At the mouth of each slot in a pipe rack a lever swings down to keep the pipes in. This post carries the lever's level pivot, a 12 mm shaft. Take the pivot as datum. The lever's hub is 24 mm in diameter and 47 mm long, and the shut lever must rest 14 mm above the pivot. The post joins on either to a finger's end, 100 mm wide, 29 to 109 mm below the pivot and centred 18 mm toward the lever's tip, or to a beam that reaches from 44 to 144 mm below. On some posts a rotary actuator sits on one face, held by two M5 screws 20 mm either side of the shaft and 12 mm below it. A pipe may push the lever with 1,500 N along the pivot, 150 mm out. Outdoor use; 480 a year.

One post should serve both mountings. A sawn length of 100 × 60 × 5 mm S355 tube does so: 100 mm matches the finger, and a length of 158 mm reaches from the beam's underside, 144 below the pivot, to the lever's rest, 14 above it.

The top stays open. The hub drops in between the walls, which are 50 mm apart inside, and the shut lever lies on the rim of the rear wall.

The pipe's push twists the pivot by 1,500 × 0.15 = 225 Nm. Over 55 mm between wall centres this is 4.1 kN on each wall, or 68 MPa on 12 × 5 mm, which S355 takes without a bush.

The pivot holes are reamed through both walls after welding, so heat can't pull them out of line. The M5 threads are cut in both walls too, so the actuator can sit on either face and left and right posts are the same piece.

The part in FreeCAD (millimetres):

```python
"""Latch post. x runs up from the middle of its foot and y toward the lever's tip; the pivot lies along z, at x = 144, y = -18."""

import FreeCAD as App
import Part
from FreeCAD import Vector

MAIN_TUBE = (150, 100, 8, 12)
TIP_TUBE = (100, 60, 5, 7.5)
DEPTH = MAIN_TUBE[1]
TIP_TOP = 58
LATCH_Y = -18
LATCH_DOWN = 14
LATCH_BORE = 12
LATCH_Z = TIP_TOP - LATCH_DOWN
LATCH_SCREWS = [(-20, -12), (20, -12)]


def oblong(width, height, radius, length):
    """A bar along x from 0, its long edges rounded."""
    bar = Part.makeBox(length, width, height, Vector(0, -width / 2, -height / 2))
    return bar.makeFillet(radius, [e for e in bar.Edges if e.BoundBox.XLength > length / 2])


def pierce(shape, spots, diameter):
    """Holes along z, right through."""
    box = shape.BoundBox
    holes = [Part.makeCylinder(diameter / 2, box.ZLength + 2, Vector(x, y, box.ZMin - 1)) for x, y in spots]
    return shape.cut(holes)


def tube(section, length):
    """A hollow section along x from 0."""
    width, height, wall, radius = section
    outer = oblong(width, height, radius, length)
    return outer.cut(oblong(width - 2 * wall, height - 2 * wall, radius - wall, length))


piece = tube(TIP_TUBE, DEPTH + TIP_TOP)
piece = pierce(piece, [(DEPTH + LATCH_Z, LATCH_Y)], LATCH_BORE)
piece = pierce(piece, [(DEPTH + LATCH_Z + up, LATCH_Y + y) for y, up in LATCH_SCREWS], 5)

result = piece
Part.show(result)
```
